- Closes an unused card slot at the rear of a server case, lets warm air out and keeps the shielding whole.
- Datum: middle of the slot on the rear panel's inner face; heights from the case's underside.
- The panel's opening is 12 mm wide, from 16 to 75.1 mm up.
- On top, a ledge at 80.6 mm reaches 10.5 mm outward. Its M3 thread is 6.5 mm to the right and 5.5 mm outward.
- At the foot, a bridge on the panel (6 to 9 mm up) leaves a gap 0.9 mm deep and 11.2 mm wide at its narrowest. The floor is at 1 mm.
- Slots repeat every 20.32 mm. The server board's edge is 3.5 mm inward.
- It must conduct to the panel. No opening may exceed 6 mm either way.
- Dry air, up to about 55 °C. No load but handling.
- 21,000 a year.

The cover uses the seat of a low-profile card bracket: a toe in the bridge and one screw on the ledge. It is 0.8 mm galvanised steel, which leaves 0.1 mm in the bridge's gap and conducts without a coating. At 21,000 a year, a progressive die cuts and bends it in one run.

The toe is 10.2 mm wide, so it has 0.5 mm a side, and it ends 0.4 mm above the floor. Above the bridge the plate widens to 18.42 mm, which covers the opening and leaves 1.9 mm to the next cover.

The top tab is widened locally to 10 mm from the middle. That leaves 1.8 mm of metal beside the 3.4 mm screw hole, where the plain width would leave 1 mm.

Eleven vents of 5 x 3.7 mm give 204 mm² of open area. The webs between them are 1.3 mm.

CAD program (OpenSCAD, mm):

```openscad
// Slot cover. A low-profile PCIe bracket, about the middle of its slot and the rear panel's inner face.

$fn = 96;
eps = 0.01;

T = 1;  // the rear panel's thickness; the cover's own is SLOT_T
BOARD_Z = 12;
BOARD_T = 1.6;
BOARD_TOP = BOARD_Z + BOARD_T;
CARD_SEAT = 3.4;
WINDOW_Y = 15;
SHELF_Z = BOARD_TOP + CARD_SEAT + 63.6;
SLOT_W = 18.42;
SLOT_L = 79.2;
SLOT_T = 0.8;
SLOT_SCREW_X = 6.5;
SLOT_SCREW_Y = 10.5;

top = SHELF_Z + SLOT_T;
toe = SHELF_Z - SLOT_L;
screw = SLOT_SCREW_Y - WINDOW_Y - T;

function bend(r, angles) =
    [for (a = angles) [-SLOT_T + r * cos(a), SHELF_Z - SLOT_T + r * sin(a)]];

// Bent sheet
module cover() {
    step = 360 / $fn;
    rotate([90, 0, 90])
        linear_extrude(SLOT_W, center = true)
            polygon(concat(
                [[SLOT_T, 12.5]],
                bend(2 * SLOT_T, [0:step:90]),
                [[screw - 3.3, top], [screw - 3.3, SHELF_Z]],
                bend(SLOT_T, [90:-step:0]),
                [[0, 12.5]]
            ));
}

// Screw tab, beyond the edge of the sheet
module tab() {
    translate([SLOT_SCREW_X, screw - 3.3, SHELF_Z])
        cube([3.5, 6.6, SLOT_T]);
}

// Toe, run 1 mm up into the sheet
module tongue() {
    translate([0, SLOT_T, 0])
        rotate([90, 0, 0])
            linear_extrude(SLOT_T)
                polygon([
                    [-SLOT_W / 2, 13.5], [-SLOT_W / 2, 12.5], [-5.1, 9.5], [-5.1, toe],
                    [5.1, toe], [5.1, 9.5], [SLOT_W / 2, 12.5], [SLOT_W / 2, 13.5]
                ]);
}

module vents() {
    for (i = [-5:5])
        translate([0, SLOT_T / 2, 45.5 + 5 * i])
            cube([5, SLOT_T + 2 * eps, 3.7], center = true);
}

module screw_hole() {
    translate([SLOT_SCREW_X, screw, SHELF_Z - eps])
        cylinder(d = 3.4, h = SLOT_T + 2 * eps);
}

difference() {
    union() {
        cover();
        tab();
        tongue();
    }
    vents();
    screw_hole();
}
```
